This body holds 27.4 MPa oil around a hollow pulling piston. Datum: front face, measuring rearward.

- Piston: 51 mm long, 13.95 mm shaft, 29.95 × 8 mm rim at its rear. Its front end travels from −1.5 to 8.5 mm.
- Shaft seal: 13.5 × 2.5 O-ring, 1.3 mm back-up ring.
- An 18 mm washer lands at 8.5 mm with 14.5 kN.
- Front connector: M24 × 1 male, 7.5 mm long.
- Rear cap: M33 × 1 male, reaching 9.5 mm in, clamps a plate at 71 mm.
- Oil tube below: M14 × 1, axis crossing at 26.5 mm, leaning 14° rearward as it descends. Its 18 mm copper ring seats 15.5 mm from the crossing.
- M5 bleed screw, 9 mm ring: at 34.5 mm, on the left seen from behind, 20° below horizontal.
- Plastic cover from the front: 2.5 mm lip, 32.4 mm bore, lip's rear face at 17.6 mm; then 36.4 mm bore, widening to 38.2 at the rear.

6,000 a year.

Oil pressure and the washer's blow settle the material: 42CrMo4, turned from bar. The 30 mm bore in a 36 mm body leaves a 3 mm wall, which sees 27.4 × (18² + 15²) / (18² − 15²) = 152 MPa.

The shaft seal's groove starts at 12 mm. That leaves a 3.5 mm wall in front of it for the washer: 14,500 / (π × 18.4 × 3.5) = 72 MPa in shear. Behind the seal a 16 mm gallery lets oil pass round the shaft from the tube to the rim.

Tube and bleed screw get flat spot-faced seats for their copper rings. A cone at the rear of the bore lets the rim's seal enter uncut.

Outside, the step from 32 to 36 mm locates the cover's lip, and a 37.7 mm band at the rear centres its wide end. The seal bores are honed, and masked when the outside is nickel-plated.

The model, in FreeCAD:

```python
"""Head."""

import math

import FreeCAD as App
import Part
from FreeCAD import Vector

M5 = (5, 0.8)
SLEEVE_THREAD = (24, 1)
CAP_THREAD = (33, 1)
TUBE_THREAD = (14, 1)
EDGE, LEAD, RELIEF = 0.5, 0.7, 1.5  # edge break, chamfer at the outside step, width of a thread's relief
LEAD_IN = 1.5
NOSE_HEAD = 13.5
NUT_L = 8.5
SLEEVE_L = 39.5
SLEEVE_GAP = 6
SLEEVE_STOP = 15
CONNECTOR_HEX = 6
HOLDER_L = 25.2
HOLDER_GAP = 1.2
JAM_NUT_L = 9
STOP_T = 1.6
HEAD_TILT = 14
GRIP_AT = 100
HEAD_FRONT_D, HEAD_L = 32, 71
HEAD_D, HEAD_REAR_D, HEAD_REAR_L = 36, 37.7, 6
OIL_BORE, SHAFT_D, GALLERY_D, GALLERY_AT, CHAMBER_AT, CHAMBER_END = 30, 14, 16, 19.5, 41.5, 61
SEAL_W = 4.6
SEAL_DEPTH = 2.2
SHAFT_SEAL_AT = 12
PORT_SEAT, PORT_SEAT_D = 15.5, 18.5
BLEED_AT = 34.5
BLEED_DIP = 20
BLEED_SEAT = 14
BLEED_SEAT_D = 10
COVER_L = 55.5
COVER_LIP = 2.5
COVER_PLAY = 0.4
SLEEVE_S = NOSE_HEAD + NUT_L
HEX_S = SLEEVE_S + SLEEVE_L + SLEEVE_GAP
HEAD_S = HEX_S + CONNECTOR_HEX
HANGER_S = HEAD_S + HEAD_L
COVER_S = HANGER_S - COVER_PLAY - COVER_L
STOP_S = SLEEVE_S + SLEEVE_STOP
HOLDER_S = STOP_S + HOLDER_GAP
JAM_S = HOLDER_S + HOLDER_L
PISTON_S = JAM_S + JAM_NUT_L + STOP_T
STROKE = 2 + SLEEVE_GAP  # the piston's pull as drawn, its front end going from 0.5 to 8.5; the longest, 10, starts at -1.5
HEAD_STOP = PISTON_S + STROKE - HEAD_S  # the wall that the stop washer meets
HEAD_STEP = COVER_S + COVER_LIP - HEAD_S
DIP = math.radians(BLEED_DIP)
BLEED = (Vector(0, 0, BLEED_AT), Vector(math.cos(DIP), math.sin(DIP), 0))  # origin and direction, outward
TILT = math.radians(HEAD_TILT)
PORT = (Vector(0, 0, GRIP_AT - HEAD_S), Vector(0, math.cos(TILT), math.sin(TILT)))  # the oil tube's axis, pointing down


def turned(*corners):
    """Revolves corners (diameter, z) about z."""
    points = [Vector(d / 2, 0, z) for d, z in corners]
    section = Part.Face(Part.makePolygon(points + points[:1]))
    return section.revolve(Vector(0, 0, 0), Vector(0, 0, 1), 360)


def stepped_bore(axis, d, seat_d, seat):
    """A hole from the axis's origin outward, wider from its seat on."""
    origin, direction = axis
    hole = Part.makeCylinder(d / 2, seat, origin, direction)
    wide = Part.makeCylinder(seat_d / 2, HEAD_D - seat, origin + direction * seat, direction)
    return hole.fuse(wide)


head = turned(
    # outside, front to rear
    (SLEEVE_THREAD[0], 0),
    (HEAD_FRONT_D - 2 * EDGE, 0),
    (HEAD_FRONT_D, EDGE),
    (HEAD_FRONT_D, HEAD_STEP),
    (HEAD_D - 2 * LEAD, HEAD_STEP),
    (HEAD_D, HEAD_STEP + LEAD),
    (HEAD_D, HEAD_L - HEAD_REAR_L),
    (HEAD_REAR_D - 0.6, HEAD_L - HEAD_REAR_L),  # centres the cover
    (HEAD_REAR_D, HEAD_L - HEAD_REAR_L + 0.3),
    (HEAD_REAR_D, HEAD_L - 0.3),
    (HEAD_REAR_D - 0.6, HEAD_L),
    # cap thread with a relief at its floor
    (CAP_THREAD[0], HEAD_L),
    (CAP_THREAD[0], CHAMBER_END + RELIEF),
    (CAP_THREAD[0] + 0.3, CHAMBER_END + RELIEF),
    (CAP_THREAD[0] + 0.3, CHAMBER_END),
    # oil chamber and gallery
    (OIL_BORE + 2, CHAMBER_END),  # lead-in for the seal
    (OIL_BORE, CHAMBER_END - LEAD_IN),
    (OIL_BORE, CHAMBER_AT),
    (GALLERY_D, CHAMBER_AT),
    (GALLERY_D, GALLERY_AT),
    # shaft bore with its seal groove
    (SHAFT_D, GALLERY_AT),
    (SHAFT_D, SHAFT_SEAL_AT + SEAL_W),
    (SHAFT_D + 2 * SEAL_DEPTH, SHAFT_SEAL_AT + SEAL_W),
    (SHAFT_D + 2 * SEAL_DEPTH, SHAFT_SEAL_AT),
    (SHAFT_D, SHAFT_SEAL_AT),
    (SHAFT_D, HEAD_STOP),
    # front connector's thread with a relief at its floor
    (SLEEVE_THREAD[0] + 0.3, HEAD_STOP),
    (SLEEVE_THREAD[0] + 0.3, HEAD_STOP - RELIEF),
    (SLEEVE_THREAD[0], HEAD_STOP - RELIEF),
)
head = head.cut(stepped_bore(PORT, TUBE_THREAD[0], PORT_SEAT_D, PORT_SEAT))
head = head.cut(stepped_bore(BLEED, M5[0], BLEED_SEAT_D, BLEED_SEAT))

result = head
Part.show(result)
```
